A hand-barrow concrete mixer empties by tipping forward until its nose lies on the ground. This part is the left side of that nose. It continues a level frame rail, a 34 mm round tube, and climbs forward at 57° from the point where the two axes cross. 130 mm up the slope its axis meets that of a 34 mm bar, which runs level and square across to the right-hand side. Both joints should be flush, so that nothing digs into the ground. In the worst case machine and heaped mix, 2,330 N, bear on the cross bar alone, and this side takes half. It lives outdoors in wet grit. 500 are needed a year.

The flush joints settle the outside diameter: 34 mm, like both neighbours. Then each corner is a plain mitre, sawn and butt welded, with no bending. The rail turns through 57°, so the lower end is cut at half of that, 28.5°. The upper end is cut at 45° in the other plane, because the bar leaves at a right angle. That cut makes the piece left-handed.

The wall follows from the load. Half of 2,330 N at 130 mm gives 151 N·m at the rail. A 2 mm wall has a section modulus of 1,520 mm³, so the stress is 100 MPa. Mild steel yields at 235 MPa, which leaves a factor of 2.3. Paint after welding keeps off the weather until the ground scrapes it away.

The model, in CadQuery:

```python
"""Nose tube left: z runs up the slope from where its axis crosses the rail's, x points forward and down, y to the left."""

from math import radians, tan
import cadquery as cq

TUBE_D = 34
WALL = 2
NOSE_L = 130
RISE = 57  # slope of the nose
MITRE = -RISE / 2  # at the start
BEVEL = 45  # at the end

start = TUBE_D * tan(radians(MITRE))
end = TUBE_D * tan(radians(BEVEL))

# side and front outlines of the tube, with its sloping ends
side = (
    cq.Workplane("XZ")
    .polyline([
        (-TUBE_D, -start),
        (TUBE_D, start),
        (TUBE_D, NOSE_L + 2 * TUBE_D),
        (-TUBE_D, NOSE_L + 2 * TUBE_D),
    ])
    .close()
    .extrude(TUBE_D, both=True)
)
front = (
    cq.Workplane("YZ")
    .polyline([
        (-TUBE_D, -TUBE_D),
        (TUBE_D, -TUBE_D),
        (TUBE_D, NOSE_L + end),
        (-TUBE_D, NOSE_L - end),
    ])
    .close()
    .extrude(TUBE_D, both=True)
)

result = (
    cq.Workplane("XY")
    .workplane(offset=-TUBE_D)
    .circle(TUBE_D / 2)
    .circle(TUBE_D / 2 - WALL)
    .extrude(NOSE_L + 2 * TUBE_D)
    .intersect(side)
    .intersect(front)
)
```
